Design the front cover of a heater panel. Datum: middle knob axis, x right, y up seen from the rear; z=0 at the housing's front rim, positive rearward. Millimetres.

- Housing: 225.3 x 71.3 outside, 222 x 68 inside, centred at y=1. Catches face rearward at z=15, 8 wide: top x=-79, -30, 54, 81; bottom x=-79, -30, 54, 100. A rim notch, 6.2 wide, is at x=37, bottom.
- Dashboard opening: 228 x 74.
- Knob shafts at x=-75, 0, 75 need front bearings between z=5 and 10: journals 9.15, 8.4, 8.4. Knob hubs, 12.4 across, reach z=4.7.
- Buttons, 18 x 11, at (±37.5,1.5), with ears 20.4 wide that stop at z=5.8.
- Light guide: front face z=7.5, 2.9 screws 20 below each axis, 13-wide holes round the shafts. Its blades, 14 x 1.6, reach z=-2 at 17 radius: left 0-180° by 45°, middle -30-210° by 20°, right 30-150° by 30°.

Pulling a knob off takes up to 51 N, and the cover must stay on. 150,000 yearly.

The cover is bearing, light mask and snap fit at once. I mould it in black PC-ABS, which is tougher than plain ABS in the tabs. The face is 225 x 71 x 2 mm, with a window 0.3 mm larger all round than each blade.

Eight tabs, about 7 mm wide, reach back to the catches. A ramp at the root of each barb draws the cover onto the housing, and beyond it a square land holds when a knob is pulled; a barb that only sloped would slide off. Each tab bends about 0.66 mm over 15 mm: 1.5 x 1.7 x 0.66 / 15² = 0.7% strain. Its hold against 51 N needs a pull test.

Three sleeves give bores of 9.4, 8.6 and 8.6 mm at the narrow end. In front of each is a 13.4 mm well, where the knob's hub turns freely. Guides round the buttons end just before their ears and keep them in. A key in the rim's notch fixes the cover lengthwise. Two slides form the barbs.

The part in CadQuery (millimetres):

```python
"""Fascia. x and y are the brief's; z = 0 lies 34 mm behind the housing's front rim, so the brief's z is this z + 34."""

from math import radians, tan
import cadquery as cq

WALL = 2
RIB = 1.6
DRAFT = 0.6
PLAY = 0.2
SLOPE = tan(radians(DRAFT))
HALF = 113
TOP = 37
BOTTOM = -35
DEPTH = 34
MIDDLE, ROOM_HALF = (TOP + BOTTOM) / 2, (TOP - BOTTOM) / 2 - WALL
TOP_TABS, LOW_TABS, TAB_W, CATCH_Z = (-79, -30, 54, 81), (-79, -30, 54, 100), 7, -19
TAB_BARB = 0.6
KEY_X, KEY_W = 37, 6  # a key in a notch of the rim locates the fascia lengthwise
KNOB_PITCH = 75
CAM, TEMP, FAN = (-KNOB_PITCH, 0), (0, 0), (KNOB_PITCH, 0)
CLICKS = range(-180, 1, 45), range(-120, 121, 20), range(0, 121, 30)
POINTERS = [90 - (clicks[0] + clicks[-1]) / 2 for clicks in CLICKS]  # each points straight up in the middle of its range
AXES = (CAM, TEMP, FAN)
CAM_SLEEVE = 4.7
JOURNAL_R = 4.2
SHOULDER_Z = -23.8
SEAT_Z = -29.3
FRONT, RIM, RIM_H = -DEPTH - WALL, 1.4, 4
SLEEVE_R, WELL_R = 6.2, 6.7
BUTTONS = [(-KNOB_PITCH / 2, 1.5), (KNOB_PITCH / 2, 1.5)]
BUTTON_SIZE = (18, 11)
BUTTON_GAP = 0.25
BUTTON_RIM = -27
BUTTON_EAR = 1.2
GUIDE_FRONT = -26.5
TICK_R = 17
TICK = (14, 1.6)
TICKS = [
    cq.Location((*at, 0), (0, 0, 1), pointer + click) * cq.Location((TICK_R, 0, 0))
    for at, clicks, pointer in zip(AXES, CLICKS, POINTERS)
    for click in clicks
]
GUIDE_SCREWS = [(x, -20) for x, _ in AXES]


def prism(width, height, r, z0, z1, at=(0, 0)):
    """A rounded rectangle, extruded from z0 to z1; it narrows by the draft."""
    return (
        cq.Workplane("XY", origin=(*at, z0))
        .sketch().rect(width, height).vertices().fillet(r).finalize()
        .extrude(z1 - z0, taper=DRAFT)
    )


def peg(r, z0, z1, at=(0, 0), draft=DRAFT):
    """A drafted round boss or core pin, of radius r at z0."""
    height = abs(z1 - z0)
    return cq.Solid.makeCone(
        r, r - height * tan(radians(draft)), height, cq.Vector(*at, z0), cq.Vector(0, 0, z1 - z0)
    )


def across(section, half):
    """A (z, y) section drawn along x to both sides; its ends are drafted along z."""
    ends = [
        cq.Wire.makePolygon([cq.Vector(side * (half - SLOPE * z), y, z) for z, y in section], close=True)
        for side in (-1, 1)
    ]
    return cq.Solid.makeLoft(ends, True)


fascia = (
    cq.Workplane("XY", origin=(0, MIDDLE, FRONT))
    .box(2 * HALF - 1, TOP - BOTTOM - 1, WALL, centered=(True, True, False))
    .edges("|Z").fillet(2)
    .faces("<Z").edges().chamfer(0.6)
)

# a window for the lit tick of each click
window = (
    cq.Workplane("XY", origin=(0, 0, FRONT))
    .box(TICK[0] + 0.6, TICK[1] + 0.6, WALL, centered=(True, True, False))
    .edges("|Z").fillet(0.3)
    .val()
)
for tick in TICKS:
    fascia = fascia.cut(window.moved(tick))

# a rim inside the housing's walls, and the key
rim_top = RIM_H - DEPTH
spread = RIM_H * SLOPE  # the openings widen towards the rim's top
rim_x, rim_y = 2 * (HALF - WALL - 0.6), 2 * (ROOM_HALF - 0.1)
rim = prism(rim_x, rim_y, 3, -DEPTH, rim_top, (0, MIDDLE))
room = prism(
    rim_x - 2 * RIM + 2 * spread, rim_y - 2 * RIM + 2 * spread, 3 - RIM + spread, rim_top, -DEPTH, (0, MIDDLE)
)
notches = (
    cq.Workplane("XY", origin=(0, MIDDLE, rim_top))
    .pushPoints([(x, ROOM_HALF) for x in TOP_TABS] + [(x, -ROOM_HALF) for x in LOW_TABS])
    .rect(TAB_W + 3 + 2 * spread, 6 + 2 * spread)
    .extrude(-RIM_H, taper=DRAFT)
)
key = cq.Workplane("XY", origin=(KEY_X, BOTTOM + 0.8, -DEPTH)).box(KEY_W, 2.2, 2.5, centered=(True, False, False))
fascia = fascia.union(rim.cut(room).cut(notches)).union(key)

# bearing sleeves, bosses for the light guide, and the buttons' guides
for at in AXES:
    sleeve = cq.Workplane("XY", origin=(*at, GUIDE_FRONT)).circle(SLEEVE_R).extrude(SHOULDER_Z - PLAY - GUIDE_FRONT)
    fascia = fascia.union(peg(WELL_R + RIB, -DEPTH, GUIDE_FRONT, at)).union(sleeve)
for at in GUIDE_SCREWS:
    fascia = fascia.union(peg(3, -DEPTH, GUIDE_FRONT, at))
guide_top = BUTTON_RIM - BUTTON_EAR - PLAY
for at in BUTTONS:
    fascia = fascia.union(
        prism(BUTTON_SIZE[0] + 2 * RIB, BUTTON_SIZE[1] + 2 * RIB, 2 + RIB, -DEPTH, guide_top, at)
    )

# the well for each knob's hub, and behind it the shaft's greased front bearing
floor, bores = SEAT_Z + 0.5, (CAM_SLEEVE, JOURNAL_R + PLAY / 2, JOURNAL_R + PLAY / 2)  # radii at the narrow end
for at, r in zip(AXES, bores):
    fascia = fascia.cut(peg(WELL_R, FRONT, floor, at)).cut(peg(r, SHOULDER_Z - PLAY, floor, at, -DRAFT))
for at in BUTTONS:
    fascia = fascia.cut(
        prism(
            BUTTON_SIZE[0] + 2 * BUTTON_GAP, BUTTON_SIZE[1] + 2 * BUTTON_GAP, 2 + BUTTON_GAP, guide_top, FRONT, at
        )
    )
for at in GUIDE_SCREWS:
    fascia = fascia.cut(peg(1.2, GUIDE_FRONT, -DEPTH, at))

# eight tabs: a ramp at each barb's root draws it onto the housing, and a square land holds it when a knob is pulled
y, z = ROOM_HALF - 0.1, CATCH_Z + 0.2
barb = [(z - 2 * PLAY, y - PLAY), (z, y + PLAY), (z, y + TAB_BARB), (z + 0.5, y + TAB_BARB)]
tab = across(
    [(-DEPTH, y), *barb, (z + 2.6, y - 0.6), (z + 2.6, y - 1.6), (-DEPTH, y - 1.8)], TAB_W / 2 - 0.3
)
for row, angle in ((TOP_TABS, 0), (LOW_TABS, 180)):
    for x in row:
        fascia = fascia.union(tab.moved(cq.Location((x, MIDDLE, 0), (0, 0, 1), angle)))

result = fascia
```
